The left cover's roof ends in a free edge at the ridge, where a seal from the other cover presses with about 15 N per metre and people may push by hand. We want that edge stiffened from inside, once per roof bay.

Measure from the closing edge. The bay's 2 mm sheet turns down there in a lip 28 mm deep. Under the sheet lies an insulated panel, whose lining is 15 mm below the outer face and begins 8 mm from the edge. A sensor lead 3.5 mm thick runs in the channel left between lip and panel; it should not hang out.

Five panel rivets, 229.5 mm apart, stand 25 mm from the edge, and the next row is at 128 mm. The bay is 968 mm long, with a folded flange at each end whose bend takes up 4 mm. Make 36 a year.

A flat strip riveted over the lining is enough. It puts 65 × 2 = 130 mm² of metal 15 mm inside the roof's outer sheet, where it resists bending, and it adds no fold.

Its outer edge stops 0.5 mm short of the lip. From there it overlaps the channel and covers the sensor lead. At 65 mm wide it stays far from the second row of rivets. At 944 mm long it clears the bends at the bay's ends by 8 mm each.

Five 5.1 mm holes match the rivets that hold the panel anyway, so the strip needs no fasteners of its own; their grip only grows from 15 to 17 mm. It also spreads their tails over the thin lining. The material is 2 mm 5052, like the bay, laser-cut with 3 mm corners and powder coated.

The part in OpenSCAD (millimetres):

```openscad
/* Ridge flange. The origin is the middle of the roof's top, 153 wide: the closing edge lies at x = 76.5, z points into the roof, and the face at z = 0 lies on the lining. */

$fn = 96;
eps = 0.01;

RIVET_HOLE = 5.1;
PIVOT_X = 822;
FINGER_GAP = 26;  // left between the metal of the shut covers: ISO 13854 asks for 25
SPLIT = FINGER_GAP / 2 - PIVOT_X;
TOP_START = -656;  // where the slope over the aircraft's nose meets the top
RIVET_EDGE = 25;
BAY_T = 2;
BAY = 968;
RIDGE_FLANGE = [65, 944];  // width and length
RIDGE_FLANGE_GAP = 2.5;  // from the closing edge to the strip's outer edge
CORNER_R = 3;
RIVET_SPACES = 4;

width = TOP_START - SPLIT;
middle = (width - RIDGE_FLANGE[0]) / 2 - RIDGE_FLANGE_GAP;


// A rectangle with a radius at each corner.
module rounded(size, r) {
    offset(r = r) offset(delta = -r) square(size, center = true);
}


// Those rivets of a top panel that run along the ridge.
module ridge_row() {
    length = BAY - 2 * RIVET_EDGE;
    for (k = [0 : RIVET_SPACES])
        translate([width / 2 - RIVET_EDGE, length * (k / RIVET_SPACES - 1 / 2), 0])
            children();
}


difference() {
    translate([middle, 0, 0])
        linear_extrude(BAY_T)
            rounded(RIDGE_FLANGE, CORNER_R);
    ridge_row()
        translate([0, 0, -eps])
            cylinder(d = RIVET_HOLE, h = BAY_T + 2 * eps);
}
```
